- Job: stop one cheek of a swinging leg bracket from rubbing on a servo holder. Everything is measured from the holder's flat aluminium floor.
- A pivot barrel, 4.2 mm across, stands 2.5 mm out of the floor.
- On its end sits a ball bearing, 8 mm outside. The outer ring turns with the cheek and must not be touched.
- The cheek is anodised aluminium with an 8 mm bore. Its face is nominally 3.2 mm from the floor, and it may move about 0.5 mm inward before it is stopped.
- Motion: back and forth through up to 172°, with no lubrication. Push along the axis: up to 11 N.
- The piece must stay in place while the bracket is fitted.
- 1,800 a year.

A dry sliding stop against anodised aluminium suggests acetal, and a small ring like this is turned from rod and parted off.

The thickness follows from the gap: 3.2 less 0.5 gives 2.7 mm. That is more than the barrel's 2.5 mm, so a plain disc would touch the bearing first. I therefore sink a recess 9 mm across and 0.7 mm deep into the outer face. Its bottom lies 2.0 mm from the floor, 0.5 mm short of the bearing, and its side clears the 8 mm ring by 0.5 mm. What remains is a raised rim, out to 12 mm with a 0.3 mm chamfer, and the cheek can meet only that.

The bore is 4.16 mm, so the washer pushes onto the 4.2 mm barrel and stays there during assembly. A chamfer at the floor end starts it on the barrel and clears the corner.

The part in CadQuery (millimetres):

```python
"""Thrust washer. It lies on the cradle's floor at z = 0, pushed onto the pivot standoff. Its recess clears the bearing, and its rim stops the cheek."""

import cadquery as cq

EDGE_BREAK = 0.3
PIVOT_HOLE = 4.2
THRUST_D, THRUST_T, THRUST_BORE, THRUST_RECESS = 12, 2.7, PIVOT_HOLE - 0.04, (9, 0.7)

washer = (
    cq.Workplane("XY")
    .circle(THRUST_D / 2)
    .extrude(THRUST_T)
    .faces(">Z")
    .edges()
    .chamfer(EDGE_BREAK)
    .faces(">Z")
    .workplane()
    .cboreHole(THRUST_BORE, THRUST_RECESS[0], THRUST_RECESS[1])
    .faces("<Z")
    .edges(cq.selectors.RadiusNthSelector(0))
    .chamfer(EDGE_BREAK)
)

result = washer
```
